Bottom deck of a small tiltrotor's body; 30 a year, one each, dry outdoor use. Datum: arm axis on the centre line, x forward, mm.

M3 screws from below: arm blocks (−15.5,±43.5), (27,±43.5), (±15.5,±106.5); posts (84,±62), (40,±98), (−40,±102), (−170,±64); nose (92,±7); stern (−205,±30.5); boom clamp (−143.5,±14), (−203.5,±14); board posts (−119,±26), (−37,±26), (16,0), (68,0); gear guards, by 2.9 mm tapping screws, (−23,±20.25), (67,±20.25).

M3 threads in the deck, screwed from below: legs (−23.9,±38.6), (−15.4,±30.1), (−3.1,±70.7), (16.7,±50.9), (−166,±6); computer case (30,±58); data radio (−221,−52), (−201,−52).

Speed controllers, 48 x 22, lie on top at (−70,±52) and (−70,±75), M2.5 at x −81 and −59. They and the radio's 28 x 20 base shed heat into the deck. Three units, 34 x 24 each, are taped on top: tail speed controller (−152,38), servo regulator (−114,62), LiDAR interface (−152,−37). A 6 mm aerial stem passes at (−150,−60). Leads to the computer pass near x 80, within y ±34. The data radio's lead comes up at (−185,−38), its aerial's at (−180,−47).

A landing pulls 115 N at each of a leg's two inner screws. Blades sweep beyond y ±140.

Flat, full of holes and loaded at its screws, this is a laser-cut sheet. I take 7075-T6, 1.2 mm thick: strong at the screws, a good heat path, and thick enough for clinch nuts with a 0.9 mm shank. These must be the hardened stainless kind, because ordinary ones don't bite into sheet as hard as this. A thread cut in the sheet would have little over two turns, so the legs, case and radio get 4.2 mm holes for such nuts.

The outline goes round the outermost screws, 112 mm to each side. At the right of the stern an ear reaches 2 mm past the radio's base, or 1 mm where the window lies beside it, so that the whole base touches metal.

Windows take out weight where nothing is fixed. The one at x 73 to 87, 72 mm wide, also passes the computer's leads, and the right one at x −196 to −173 those of the radio and its aerial. Under the four speed controllers the sheet stays solid, because their heat leaves there. Window corners have 5 mm radii. Edges are broken 0.3 mm on both faces, except at the 4.2 mm holes, where the nuts need the full rim to clinch, and the plate is anodised.

The model, in build123d:

```python
"""Lower plate; z = 0 is its underside, 24.2 below the arm axis."""

import math
from functools import cache
from build123d import *

PLATE_T, FRAME_GAP = 1.2, 46
INSIDE = FRAME_GAP / 2
DECK = INSIDE + PLATE_T
NOSE_X, NOSE_R, HALF_WIDTH, HIP_X, HIP_R, STERN_X, STERN_HALF, STERN_R = 100, 48, 112, -35, 150, -228, 54, 8
LOWER_STERN_X = -211
LOWER_NOSE_R = 80
NOSE_POST = (84, 62)
NOSE_SCREW = (92, 7)
SIDE_POST = (40, 98)
POSTS = [NOSE_POST, (-40, 102), (-170, 64)]
STERN_SCREW = (-205, 30.5)
LOWER_WINDOWS = [(-156, -127, 0, 8, 8), (-112, -44, 0, 32, 32), (37, 61, 0, 30, 30), (73, 87, 0, 36, 36), (-196, -173, 24, 50, 56), (38, 66, 53, 92, 80)]
WINDOW_R = 5
M25_CLEAR = 2.9
M3_CLEAR = 3.4
BLOCK_T = 7
BLOCK_SCREW_X = 15.5
DRIVE_SCREW_X = 27
INNER_BLOCK_Y, OUTER_BLOCK_Y = 40, 110  # the inner arm block's face toward the centre line, and the outer one's away from it
GUARD_Y = 17
GUARD_X = (-23, 67)
GUARD_BOSS = 6.5
CLAMP_BOLT_Y = 14
PILLAR_X = -143.5
LEG_ROOTS = [(-2, 52, 45), (-2, -52, -45), (-191, 0, 180)]  # x, y, heading
LEG_TOE = (12.5, 14)
LEG_HEEL = (-25, 6)
POWER_X = -78
POWER_HOLES = (82, 52)
ESC_AT = [(-70, 52), (-70, 75), (-70, -52), (-70, -75)]
ESC_SCREWS = 22
HUB_X = 42
HUB_HOLES = [(-26, 0), (26, 0)]
WIFI_SIZE = (28, 20, 20)
WIFI_AT = (-211, -52)
AERIAL_AT = (-150, -60)
WIFI_SCREWS, WIFI_MARGIN = 20, 2  # an ear of the lower plate lies over the data radio's whole base
CASE_NUT = (30, 58)
SUB = Mode.SUBTRACT


def span(width, middle=0.0):
    return middle - width / 2, middle + width / 2


def both(points):
    """Points of the left side and their twins on the right."""
    return [(x, s * y) for x, y in points for s in (1, -1)]


def corners(size, middle=(0, 0)):
    return [(middle[0] + i * size[0] / 2, middle[1] + k * size[1] / 2) for i in (1, -1) for k in (1, -1)]


def rounded(points):
    """A sketch from (x, y, radius) corners."""
    with BuildSketch() as outline:
        Polygon(*[p[:2] for p in points], align=None)
        for x, y, r in points:
            if r:
                fillet(outline.vertices().sort_by_distance((x, y, 0))[0], r)
    return outline.sketch


def mirrored(half):
    """Corners of one side, closed by their twins on the other."""
    return half + [(x, -y, r) for x, y, r in reversed(half)]


FLANK = math.atan2(HALF_WIDTH - STERN_HALF, HIP_X - STERN_X)


def flank(x, inset=0.0):
    """Half the body's width on the straight rear flank."""
    return STERN_HALF + (x - STERN_X) * math.tan(FLANK) - inset / math.cos(FLANK)


@cache
def plan(inset=0.0, stern=STERN_X, nose=NOSE_R):
    """The body's outline seen from above."""
    half = [(NOSE_X - inset, HALF_WIDTH - inset, nose - inset), (HIP_X + inset * math.tan(FLANK / 2), HALF_WIDTH - inset, HIP_R - inset), (stern + inset, flank(stern + inset, inset), max(STERN_R - inset, 1))]
    return rounded(mirrored(half))


DRIVE_Y = INNER_BLOCK_Y + BLOCK_T / 2
BLOCK_SCREWS = both([(-BLOCK_SCREW_X, DRIVE_Y), (DRIVE_SCREW_X, DRIVE_Y), *[(x, OUTER_BLOCK_Y - BLOCK_T / 2) for x in span(2 * BLOCK_SCREW_X)]])
WIFI_HOLES = [(x, WIFI_AT[1]) for x in span(WIFI_SCREWS, WIFI_AT[0])]
POWER_POSTS = corners(POWER_HOLES, (POWER_X, 0))
HUB_POSTS = [(HUB_X + x, y) for x, y in HUB_HOLES]
ESC_HOLES = [(along, y) for x, y in ESC_AT for along in span(ESC_SCREWS, x)]
GUARD_POSTS = [(x, GUARD_Y + GUARD_BOSS / 2) for x in GUARD_X]
LEG_SCREWS = both([LEG_HEEL, LEG_TOE])
LEG_PLACES = [Pos(x, y, -DECK) * Rot(0, 0, heading) for x, y, heading in LEG_ROOTS]
*LEG_HOLES, TOE_RIGHT, TOE_LEFT = [tuple((at * Pos(x, y)).position)[:2] for at in LEG_PLACES for x, y in LEG_SCREWS]
PILLARS = both([(PILLAR_X, CLAMP_BOLT_Y)]) + [TOE_LEFT, TOE_RIGHT]  # the rear leg's toes are screwed into the boom clamp
FRAME_HOLES = BLOCK_SCREWS + both(POSTS + [SIDE_POST, NOSE_SCREW, STERN_SCREW]) + PILLARS
JACK_HOLE = 6.5
PRESS_NUT_HOLE = 4.2
LOWER_HOLES = {M3_CLEAR: FRAME_HOLES + POWER_POSTS + HUB_POSTS + both(GUARD_POSTS), M25_CLEAR: ESC_HOLES, PRESS_NUT_HOLE: LEG_HOLES + both([CASE_NUT]) + WIFI_HOLES, JACK_HOLE: [AERIAL_AT]}


def frame_plate(outline, holes, windows):
    with BuildPart() as plate:
        with BuildSketch():
            add(outline)
            for x0, x1, inner, y0, y1 in windows:
                outer = [(x1, y1, WINDOW_R), (x0, y0, WINDOW_R)]
                window = rounded(outer + [(x0, inner, WINDOW_R), (x1, inner, WINDOW_R)] if inner else mirrored(outer))
                add([window, window.rotate(Axis.X, 180)], mode=SUB)
        extrude(amount=PLATE_T)
        for d, points in holes.items():
            with Locations(*points):
                Hole(d / 2)
    return plate.part


@cache
def make_lower_plate():
    with BuildSketch() as outline:
        add(plan(0, LOWER_STERN_X, LOWER_NOSE_R))
        with Locations(WIFI_AT):  # the data radio's ear
            RectangleRounded(WIFI_SIZE[0] + 2 * WIFI_MARGIN, WIFI_SIZE[1] + 2 * WIFI_MARGIN, 2 * WIFI_MARGIN)
        fillet(outline.vertices().sort_by_distance((LOWER_STERN_X, WIFI_AT[1] + WIFI_SIZE[1] / 2, 0))[0], WIFI_MARGIN)
    return frame_plate(outline.sketch, LOWER_HOLES, LOWER_WINDOWS)


result = make_lower_plate()
```
